Pupils change the two cells of a robot's battery through this lid, by thumb and without tools.

Take the middle of the case's joint plane as datum, x along the case, z up. The opening runs from x = -31 (x = -26 over the middle 10 mm, from where the edge slants out to x = -31 at y = ±13.5) to the case's end at x = 50, above z = 7.4. At that end it also goes down to the joint. The case's sides are 1.8 mm thick and slope from about 47 mm width at the joint to 31 mm at the top, z = 13.75. The lid leaves toward +x.

Beyond the opening, the underside of the case's roof is at z = 11.95. A bead 0.6 mm deep and 10 mm wide hangs there, with a groove for a catch at x = -40. The cells are 18.4 mm thick, at y = ±9.6, and their tops reach z = 8.0. They must stay put when the robot is upside down, and the case needs a vent at this end. Plan for 10,000 a year.

The case's sides lean inward, so the lid can hold itself down. A rail along each side hooks under the slope as a dovetail, 1.2 mm thick and with 0.15 mm of gap. Two mould slides form the rails. ABS V0 suits a cover over lithium cells.

A tongue 10 mm wide and 1.5 mm thick reaches under the roof and carries the catch. The front of the catch slopes gently so that it snaps home. Its back slopes at 45 degrees, so a firm push on the grip grooves lets it go.

The tongue bends 1.4 mm over about 14 mm: 1.5 x 1.5 x 1.4 / 14² = 1.6 % strain. That is high for ABS used often, so its life must be tested. The corner on top of the tongue's root lies just where the bend stretches it. Left sharp, it would strain far more than that and start a crack, so it has a radius of 0.5 mm; the 0.7 mm between the tongue and the roof's underside has room for it. Even so, the strain there stays somewhat above 1.6 %, and the test must cover that.

Two ribs end 0.6 mm above the cells and keep them in their holders. The end wall reaches down to the joint and has half of a 2.6 mm vent. An arrow shows which way to push.

The part in build123d (millimetres):

```python
"""Battery lid."""

import math
from build123d import *

DRAFT = 1
FINE_DRAFT = 0.6
CASE_L, CASE_W, CASE_H, CASE_TOP, CASE_WALL, CASE_EDGE, CASE_RIDGE = 100, 48, 27.5, 31, 1.8, 2, 3
CASE_FILLET = 1  # in the inside corners
LID_X, LID_SEAM, LID_GAP = -31, 7.4, 0.15
LID_NOTCH, LID_NOTCH_W = 5, 10
LID_RAIL_T = 1.2
LID_RAIL_FOOT = 4.5
LID_TIP, LID_TONGUE_W, LID_TONGUE_T = -43, 10, 1.5
LID_ROOT_R = 0.5  # on top of the tongue's root, where the bend would crack a sharp corner
LID_CATCH, LID_BEAD, LID_LEAD, LID_RAMP = 0.8, 0.6, 3, 45  # the catch stands in a groove behind a bead; its ramp lets go under a thumb
CASE_VENT = 2.6
CHARGE_HOLE = 4.4
CHARGE_WELL_D, CHARGE_WELL = 8.5, 1  # takes the plug's grip, so that its 9.5 mm barrel goes home
CELL_D = 18.4
CELL_Y = 9.6
CELL_Z = -1.2
LEAD_X = -40
GROMMET_D = 5.4
GROMMET_NECK = 5


def tan(degrees):
    return math.tan(math.radians(degrees))


LID_TONGUE_Z = CASE_H / 2 - CASE_WALL - LID_BEAD - 0.1
CASE_SLANT = math.degrees(math.atan((CASE_W - CASE_TOP) / CASE_H))


def block(x0, x1, y0, y1, z0, z1, draft=0.0, corner=0.0):
    """A block from z0 to z1 that narrows toward z1 by the draft angle."""
    lean = abs(z1 - z0) * tan(draft)
    with BuildPart() as body:
        for z, less in ((z0, 0), (z1, lean)):
            with BuildSketch(Plane(((x0 + x1) / 2, (y0 + y1) / 2, z))):
                if corner:
                    RectangleRounded(abs(x1 - x0) - 2 * less, abs(y1 - y0) - 2 * less, corner - less)
                else:
                    Rectangle(abs(x1 - x0) - 2 * less, abs(y1 - y0) - 2 * less)
        loft(ruled=True)
    return body.part


def bar(plane, corners, half):
    """An outline in that plane, drawn out to both sides."""
    with BuildPart() as body:
        with BuildSketch(plane):
            Polygon(*corners, align=None)
        extrude(amount=half, both=True)
    return body.part


def case_half(inset):
    """The upper half of the six-sided case, so much inside its skin."""
    end, height = CASE_L / 2 - inset, CASE_H / 2 - inset
    ridge, top, lean = case_wall_y(0, inset), case_wall_y(height, inset), height * tan(DRAFT)
    with BuildPart() as half:
        with BuildSketch(Plane.YZ) as section:
            Polygon((ridge, 0), (top, height), (-top, height), (-ridge, 0), (-top, -height), (top, -height), align=None)
            fillet(section.vertices().group_by(Axis.Y)[1], CASE_RIDGE - inset)
        extrude(amount=CASE_L, both=True)
        add(bar(Plane.XZ, [(-end, 0), (end, 0), (end - lean, height), (lean - end, height)], CASE_W), mode=Mode.INTERSECT)
        edges = [e for e in half.edges() if e.center().Z > height - 0.1 or e.center().Z > 0.1 and abs(e.center().X) > end - 1]
        fillet(edges, CASE_FILLET + CASE_WALL - inset if inset else CASE_EDGE)
    return half.part


def case_wall_y(z, inset=CASE_WALL):
    """Half the width of the case at that height, so much inside its skin."""
    return CASE_W / 2 - inset / math.cos(math.radians(CASE_SLANT)) - abs(z) * tan(CASE_SLANT)


def case_holes():
    """The vent in the lid's end, the charger's way in and the way out for the lead."""
    with BuildPart() as holes:
        with Locations((CASE_L / 2, 0, 0)):
            Cylinder(CASE_VENT / 2, 2 * CASE_WALL + 1, rotation=(0, 90, 0))
        with Locations((-CASE_L / 2, 0, 0)):
            Cylinder(CHARGE_HOLE / 2, 2 * CASE_WALL + 1, rotation=(0, 90, 0))
            Cylinder(CHARGE_WELL_D / 2, 2 * CHARGE_WELL, rotation=(0, 90, 0))
        with Locations((LEAD_X, CASE_W / 2, 0)):
            Cylinder(GROMMET_D / 2, 2 * GROMMET_NECK, rotation=(90, 0, 0))
    return holes.part


def lid_field(gap):
    """All that lies above the seam and on the lid's side of it."""
    x, w = LID_X + gap, CASE_TOP / 2 - CASE_EDGE
    edge = [(x, w), (x + LID_NOTCH, LID_NOTCH_W / 2 + gap / 2)]
    with BuildPart() as field:
        for z, lean in ((LID_SEAM + gap, 0), (CASE_H, (CASE_H - LID_SEAM) * tan(FINE_DRAFT) * (1 if gap else -1))):
            with BuildSketch(Plane.XY.offset(z)):
                corners = [(x, CASE_W), *edge, *[(a, -b) for a, b in edge[::-1]], (x, -CASE_W), (CASE_L, -CASE_W), (CASE_L, CASE_W)]
                Polygon(*[(a + lean, b) for a, b in corners], align=None)
        loft(ruled=True)
    return field.part


def catch_ridge(grow):
    """The lid's catch, or with grow its groove under the roof."""
    crest = CASE_H / 2 - CASE_WALL + LID_CATCH
    x = LID_TIP + LID_LEAD + 0.5 + grow
    return bar(Plane.XZ, [(LID_TIP - grow, LID_TONGUE_Z), (x + (crest + grow - LID_TONGUE_Z) / tan(LID_RAMP), LID_TONGUE_Z), (x, crest + grow), (LID_TIP + LID_LEAD - grow, crest + grow)],
               LID_TONGUE_W / 2 + 2 * grow)


roof, end = CASE_H / 2 - CASE_WALL, CASE_L / 2
outer, inner = CASE_WALL + LID_GAP, CASE_WALL + LID_GAP + LID_RAIL_T
over = LID_SEAM + LID_GAP
with BuildPart() as lid:
    add(case_half(0))
    add(case_half(CASE_WALL), mode=Mode.SUBTRACT)
    add(lid_field(LID_GAP), mode=Mode.INTERSECT)
    with BuildPart(mode=Mode.PRIVATE) as wall:  # the end wall reaches down to the base
        add(case_half(0))
        add(case_half(CASE_WALL), mode=Mode.SUBTRACT)
        add(bar(Plane.YZ.offset(end), [(side * case_wall_y(z, outer), z) for side, z in ((-1, LID_GAP), (1, LID_GAP), (1, over + 1), (-1, over + 1))], 2 * CASE_WALL), mode=Mode.INTERSECT)
    add(wall.part)
    start = LID_X + 2 * LID_NOTCH
    for side in (-1, 1):  # dovetail rails and ribs over the cells
        rail = [(case_wall_y(LID_RAIL_FOOT, inner), LID_RAIL_FOOT), (case_wall_y(LID_RAIL_FOOT, outer), LID_RAIL_FOOT), (case_wall_y(over, outer), over),
                (case_wall_y(over, CASE_WALL / 2), over), (case_wall_y(roof + 0.2, inner / 2), roof + 0.2), (case_wall_y(over + 1.5, inner) - 0.1, roof + 0.2), (case_wall_y(over + 1.5, inner), over + 1.5)]
        add(bar(Plane.YZ.offset((start + end - 1) / 2), [(side * y, z) for y, z in rail], (end - 1 - start) / 2))
        add(block(-12, 34, side * (CELL_Y - 0.6), side * (CELL_Y + 0.6), roof, CELL_Z + CELL_D / 2 + 0.6, DRAFT))
    root, under = LID_X + LID_NOTCH + 0.1, LID_TONGUE_Z - LID_TONGUE_T
    with BuildSketch(Plane.XZ) as tongue:
        Polygon((LID_TIP, under), (root + 2, under), (start + 1.3, roof), (root, roof), (root, LID_TONGUE_Z), (LID_TIP, LID_TONGUE_Z), align=None)
        fillet([v for v in tongue.vertices() if abs(v.X - root) + abs(v.Y - LID_TONGUE_Z) < 0.01], LID_ROOT_R)
    extrude(amount=LID_TONGUE_W / 2, both=True)
    add(catch_ridge(0))
    with BuildSketch(Plane.XY.offset(CASE_H / 2)):  # arrow and grip
        Polygon((-24, -3.5), (-18, 0), (-24, 3.5), align=None)
        with Locations((-15.5, 0), (-12.5, 0), (-9.5, 0)):
            Rectangle(1.2, 12)
    extrude(amount=-0.4, mode=Mode.SUBTRACT)
    add(case_holes(), mode=Mode.SUBTRACT)

result = lid.part
```
